- Clear outer body of a hand-held pepper mill. It shows and holds at least 75 ml of corns round a 5 mm square shaft. 60,000 a year.
- Heights are from the table. Chamber floor at 28. Grip at most 45 across at its narrowest; mass at most 110 g.
- Collar, bonded on: rests at 124; socket 39.1 across, 5.8 deep; bore 34; lower edge 42.3 across.
- Burr holder, from below: flange 42 across, 2.2 thick, against a face at 22; spigot 30.1 across, up to 28. Two pegs, 3 across, 2 high, at 90° and 270° on a 37.4 circle, pitch scatter 0.2, bring 0.8 N m, or 3 N m in a jam.
- Bracket: two 2.2 mm thread-cutting screws at 0° and 180° on that circle reach 8.2 above the face.
- Thrust: 100 N up at 22, 100 N down at 124.
- Pepper falls out below. Oil, damp cloths.

The body must be clear and under 110 g. It has about 71 cm³ of material: 85 g in acrylic, but 178 g in glass. So it is injection moulded in acrylic, with a split cavity for the waist and a core from each end.

The waist is 40 mm. The bore tapers from 34 to 32.2 mm for draft, holds about 85 ml round the shaft and leaves 3.3 mm of wall at the waist. A neck 38.8 mm across leaves 0.15 mm all round for adhesive.

Below, a 30.4 mm hole centres the holder. The pegs enter radial slots 3.1 wide and 3.6 long: the flanks take the torque, and 0.3 mm each way along the radius absorbs the pitch scatter. The pilot holes are 1.9 mm, 9 deep, so the screws don't bottom. They are relieved to 2.5 at the mouth, where cutting would chip the edge, and 1.6 mm of acrylic remains between hole and chamber.

CAD program (CadQuery, mm):

```python
"""Body."""

import math
import cadquery as cq

DRAFT, BORE_DRAFT = 1, 0.5
PLAY = 0.3  # in moulded fits
FIT = 0.1  # in the fits that centre and drive the burrs
ROOT_R = 0.3  # in the small corners of neck, collar and spigot
FOOT_D, WAIST_D, WAIST_Z, SHOULDER_D, COLLAR_Z = 55, 40, 92, 42, 124
NECK_D, NECK_H = 38.8, 5.5  # inside the collar
BORE_D, FLOOR_Z, SEAT_D, SEAT_Z = 34, 28, 30.4, 22
SKIRT_WALL, SKIRT_TOP_D, SKIRT_STEP_Z, SKIRT_STEP = 5.5, 42.6, 11.5, 0.3
SCREW_SPAN = 37.4
PILOT_D, PILOT_DEPTH, PILOT_LEAD, SCREW_HOLE_D = 1.9, 9, 1, 2.5  # for 2.2 x 12 thread-cutting screws
PEG_D, PEG_H, PEG_SLOT_L = 3, 2, 3.6  # key the holder's flange to the body
FLOOR_D = BORE_D - 2 * (COLLAR_Z + NECK_H - FLOOR_Z) * math.tan(math.radians(BORE_DRAFT))


def lean(height, angle=DRAFT):
    """How far a drafted wall leans over its height."""
    return height * math.tan(math.radians(angle))


def corner(x, y):
    """Selects the sketch's vertex nearest to this point."""
    return cq.selectors.NearestToPointSelector((x, y, 0))


foot, floor, seat, neck_top = FOOT_D / 2, FLOOR_D / 2, SEAT_D / 2, COLLAR_Z + NECK_H
step = SKIRT_TOP_D / 2 + lean(SEAT_Z - SKIRT_STEP_Z)
section = (
    cq.Sketch()
    .arc((foot, 0), (WAIST_D / 2, WAIST_Z), (SHOULDER_D / 2, COLLAR_Z))
    .segment((NECK_D / 2, COLLAR_Z))
    .segment((NECK_D / 2 - lean(NECK_H), neck_top))
    .segment((BORE_D / 2, neck_top))
    .segment((floor, FLOOR_Z))
    .segment((seat - lean(FLOOR_Z - SEAT_Z), FLOOR_Z))
    .segment((seat, SEAT_Z))
    .segment((SKIRT_TOP_D / 2, SEAT_Z))
    .segment((step, SKIRT_STEP_Z + SKIRT_STEP))
    .segment((step + SKIRT_STEP, SKIRT_STEP_Z))
    .segment((foot - SKIRT_WALL, 0))
    .close()
    .assemble()
    .vertices(corner(floor, FLOOR_Z) + corner(foot, 0) + corner(foot - SKIRT_WALL, 0))
    .fillet(0.8)
    .reset()
    .vertices(
        corner(SHOULDER_D / 2, COLLAR_Z) + corner(SKIRT_TOP_D / 2, SEAT_Z)
        + corner(seat, SEAT_Z) + corner(BORE_D / 2, neck_top)
    )
    .fillet(0.4)
    .reset()
    .vertices(corner(NECK_D / 2, COLLAR_Z))
    .fillet(ROOT_R)
    .reset()
)
body = cq.Workplane("XZ").placeSketch(section).revolve(360, (0, 0, 0), (0, 1, 0))

# Radial slots for the holder's pegs: their flanks take the torque, their length the scatter of two mouldings
slots = (
    cq.Workplane("XY", origin=(0, 0, SEAT_Z))
    .pushPoints([(0, SCREW_SPAN / 2), (0, -SCREW_SPAN / 2)])
    .slot2D(PEG_SLOT_L, PEG_D + FIT, 90)
    .extrude(PEG_H + PLAY, taper=DRAFT)
)
body = body.cut(slots)

# Pilot holes, relieved at their mouths
for d, depth in ((PILOT_D, PILOT_DEPTH), (SCREW_HOLE_D, PILOT_LEAD)):
    holes = (
        cq.Workplane("XY", origin=(0, 0, SEAT_Z))
        .pushPoints([(SCREW_SPAN / 2, 0), (-SCREW_SPAN / 2, 0)])
        .circle(d / 2)
        .extrude(depth, taper=BORE_DRAFT)
    )
    body = body.cut(holes)

result = body
```
